If a robot's base axis overruns, a loose steel ring swings round until it strikes a fixed stop. Design that stop.

- Datum: the base axis and the flat seat on which the ring slides.
- The cast iron base has a pocket in this seat, centred 153 mm from the axis: 22 mm radially, 70 mm along the ring, 12 mm deep, corner radius 4 mm. Two M8 threads in its floor stand 40 mm apart along the ring.
- The ring is 20 mm thick. Its notch leaves the space outside radius 141 mm free, and its flat flanks strike the stop's ends squarely.
- A crash damper limits the force to 60 kN at radius 194 mm, from either side.
- The stop must be replaceable after a crash.
- 1,500 a year.

The damper's 60 kN at 194 mm becomes 60 × 194/153 = 76 kN at the stop. Screws alone should not take that in shear, so the block sits in the pocket and the iron backs it; two M8 screws only hold it down.

It is cut by laser from 25 mm S355 plate: 21.5 × 69.5 mm, half a millimetre smaller than the pocket, with the same 4 mm corners. Twelve millimetres are sunk and 13 mm stand in the ring's path. The two 9 mm holes are drilled in a jig.

Shear at the seat is low: 76 kN over about 1,350 mm² is 56 MPa. The ends are the weak places. The struck one's flat is 13.5 × 13 mm, so the pressure reaches about 430 MPa, above the steel's yield point. The other end bears on the pocket wall over only 13.5 × 12 mm. That is about 470 MPa on ductile iron, which yields at about 300 MPa, so the wall is the weakest of all. Edge and pocket wall will bruise in a full crash; the block is then renewed and the pocket inspected. Zinc plating keeps it from rusting in.

The model, in OpenSCAD:

```openscad
// Stop block.
//
// The origin is the middle of its underside, which lies on the pocket's floor: 153 mm from the base axis and 12 mm below the ring's seat.
// x points away from the base axis, y along the ring, z up.

$fn = 96;

eps = 0.01;

clearance_m8 = 9;  // ISO 273
stop_block = [22, 70, 25, 4];  // length, width, thickness, corner radius
stop_block_screws = [[0, -20], [0, 20]];

stop_block_play = 0.5;

module rounded_rectangle(length, width, radius) {
    offset(r = radius)
        square([length - 2 * radius, width - 2 * radius], center = true);
}

// Round holes through a plate of thickness t.
module drill(points, d, t) {
    for (p = points)
        translate([p[0], p[1], -eps])
            cylinder(d = d, h = t + 2 * eps);
}

module plain_plate(length, width, t, radius, holes = [], d = 0) {
    difference() {
        linear_extrude(height = t)
            rounded_rectangle(length, width, radius);
        drill(holes, d, t);
    }
}

plain_plate(
    stop_block[0] - stop_block_play,
    stop_block[1] - stop_block_play,
    stop_block[2],
    stop_block[3],
    stop_block_screws,
    clearance_m8
);
```
